- Buoyancy that extends the port upper bow of an underwater vehicle's float forward.
- Datum: the vehicle's centre line and the lower edge of the float's upright front face. That face is 246 mm high, and the brow is bonded to it.
- Below the face, the float's underside rises forward at 12 degrees; the brow should carry that line on.
- Inboard: a recess for the cameras' bracket ends at 135 mm from the centre line.
- Outboard: a fender block begins at 690 mm. Above it the float's side foam begins at 686 mm.
- Ahead: cables cross 205 mm in front of the face. At the inner end they turn down, and back under the brow into the recess; the room above 153 mm over the datum is kept for them, out to 250 mm from the centre line.
- Load: its own lift, the flow at 3 to 4 knots, and sea pressure of 100 bar.
- 12 a year.

I want as much foam here as the neighbours allow. The brow runs from 135 to 686 mm off the centre line, 4 mm short of the fender block and up against the side foam above it, and stands out 175 mm, which keeps 30 mm from the cables where they cross. Where they turn back under the inner end, about 10 mm is left.

In section it tapers from the full 246 mm at the bond to 141 mm at the front. The underside carries on the float's 12 degree slope and turns up through a 55 mm radius, so the flow meets no step. The upper front edge has a radius of 12 mm. At the inner end, beside the cameras, the lower and front edges are rounded to 15 mm, and the top is notched for the cables over the first 115 mm, down to 153 mm above the datum; the edge there stays square.

The section is constant apart from that end, so it is simple to rout from a block. The foam has to be proved at 100 bar.

The model, in OpenSCAD:

```openscad
/*
Port foam brow, in the vehicle's own frame: x runs to port from the centre line, y aft and z up.

The lower edge of the float's upright front face, the brief's datum, lies at y = -775, z = 1298.6.
*/

$fn = 96;

HALF_WIDTH = 750;
BOW = -1300;
FENDER = 20;
SIDE = HALF_WIDTH - FENDER;
PLATE = 10;
HORN = 30;
HORN_X = SIDE - PLATE - HORN;
NOSE_X = HORN_X - 4;
FOAM_CREST = 1545;
NOSE_Y = -775;
NOSE_FACE = [[-573, 854], [-695, 1282]];
BROW_Y = -950;
BROW_Z = [1335, 1476];
BROW_GAP = 135;
BROW_END_R = 15;
BROW_NOTCH = [250, 1452];
BROW_FOOT_R = 55;
BROW_TOP_R = 12;
EPS = 0.1;

// Slopes of the underside and the top, in z per y
UNDER = (BROW_Z[0] - NOSE_FACE[1][1]) / (BROW_Y - NOSE_FACE[1][0]);
OVER = (FOAM_CREST - BROW_Z[1]) / (NOSE_Y - BROW_Y);
DEPTH = NOSE_Y - BROW_Y;

// Centres (y, z) of the two rounded front corners
FOOT_C = [BROW_Y + BROW_FOOT_R,
          BROW_Z[0] + UNDER * BROW_FOOT_R + BROW_FOOT_R * sqrt(1 + UNDER * UNDER)];
TOP_C = [BROW_Y + BROW_TOP_R,
         BROW_Z[1] + OVER * BROW_TOP_R - BROW_TOP_R * sqrt(1 + OVER * OVER)];

// A sector along x, from x to NOSE_X, with its rim rounded by end_r at the inboard end
module sector(centre, radius, start, sweep, x, end_r = 0) {
    rim = end_r > 0
        ? [for (a = [0 : 3.75 : 90])
            [radius - end_r + end_r * sin(a), x + end_r - end_r * cos(a)]]
        : [[radius, x]];
    translate(centre)
        rotate(start)
            rotate_extrude(angle = sweep)
                polygon(concat([[0, x]], rim, [[radius, NOSE_X], [0, NOSE_X]]));
}

module foot_corner(centre) {
    sector(centre, BROW_FOOT_R, 180, 90 + atan(UNDER), BROW_GAP, BROW_END_R);
}

module top_corner(centre, x) {
    sector(centre, BROW_TOP_R, 90 + atan(OVER), 90 - atan(OVER), x);
}

// The brow runs past the nose's front face, to be trimmed there
module brow_blank() {
    rotate([90, 0, 90])
        hull() {
            foot_corner(FOOT_C);
            foot_corner(FOOT_C + DEPTH * [1, UNDER]);
            foot_corner([FOOT_C[0], BROW_NOTCH[1] + EPS]);
            top_corner(TOP_C, BROW_NOTCH[0]);
            top_corner(TOP_C + DEPTH * [1, OVER], BROW_GAP);
        }
}

difference() {
    brow_blank();

    // Upright back face
    translate([0, NOSE_Y, BROW_Z[0] - 200])
        cube([HALF_WIDTH, 200, 500]);

    // Notch over the inboard end
    translate([-BROW_NOTCH[0], BOW, BROW_NOTCH[1]])
        cube([2 * BROW_NOTCH[0], -BOW, FOAM_CREST - BROW_NOTCH[1] + 50]);
}
```
